- Carries the flight electronics inside a spraying drone, above the power board; it must come out for service.
- Datum: body centre, nose toward -y.
- It rests on four bosses with M3 inserts at (±52, ±90), faces at z = 28.
- On top, held by adhesive pads: a controller of 48 x 76 mm in the middle; modules of 36 x 30 mm at (-23, -75), (23, 75) and (-23, 75); a satellite receiver with compass, 44 mm across, at (0, -128). Together they weigh about 0.2 kg.
- Leads rise from the board past both long sides of the controller, about 58 mm from the centre line.
- The compass must have no magnetic metal beside it, and solder joints lie below.
- Closed, dry space with rotor vibration. 3,000 a year.

The load is only 0.2 kg, but the plate lies over live joints and under a compass. A 2 mm sheet of phenolic laminate insulates and isn't magnetic. The part is flat, so it is drilled and routed from sheet, and no mould has to be paid for.

The outline follows what it carries. The waist is 58 mm wide, just more than the controller, so the leads can rise freely on both sides. Two wings, 118 x 48 mm, reach the four bosses and hold the modules. A tongue as wide as the receiver runs to y = -150 and keeps the compass in the nose, away from the power wiring. All corners have a 6 mm radius. Four 3.4 mm holes take the M3 screws.

CAD program (build123d, mm):

```python
"""Controller deck. Its underside is drawn at z = 0 and lies on the bosses at z = 28 from the body's centre."""

import math
from build123d import *

CLEAR = {3: 3.4, 4: 4.5, 5: 5.5}  # clearance holes, ISO 273 medium
ARM_ANGLES = [300, 240, 180, 120, 60, 0]  # the drone's six arms; the deck's screws stand at the four that don't lie along x
DECK_SCREW_R = 104
DECK_T = 2
DECK_WAIST = 58
DECK_WING = (118, 48, 74)  # width, length and middle
COMPASS_Y = -128  # on a tongue in the nose, away from the power wiring
COMPASS_D = 44


def polar(radius, degrees, aside=0):
    """The point at that radius and angle, and so far to the left of it."""
    c, s = math.cos(math.radians(degrees)), math.sin(math.radians(degrees))
    return (radius * c - aside * s, radius * s + aside * c)


DECK_SCREWS = [polar(DECK_SCREW_R, angle) for angle in ARM_ANGLES if angle % 180]


def deck_outline():
    with BuildSketch() as outline:
        Rectangle(DECK_WAIST, 2 * DECK_WING[2])
        with GridLocations(0, 2 * DECK_WING[2], 1, 2):
            Rectangle(*DECK_WING[:2])
        Rectangle(COMPASS_D, COMPASS_D / 2 - COMPASS_Y, align=(Align.CENTER, Align.MAX))
        fillet(outline.vertices(), 6)
    return outline.sketch


with BuildPart() as deck:
    extrude(deck_outline(), DECK_T)
    with Locations(*DECK_SCREWS):
        Hole(CLEAR[3] / 2)

result = deck.part
```
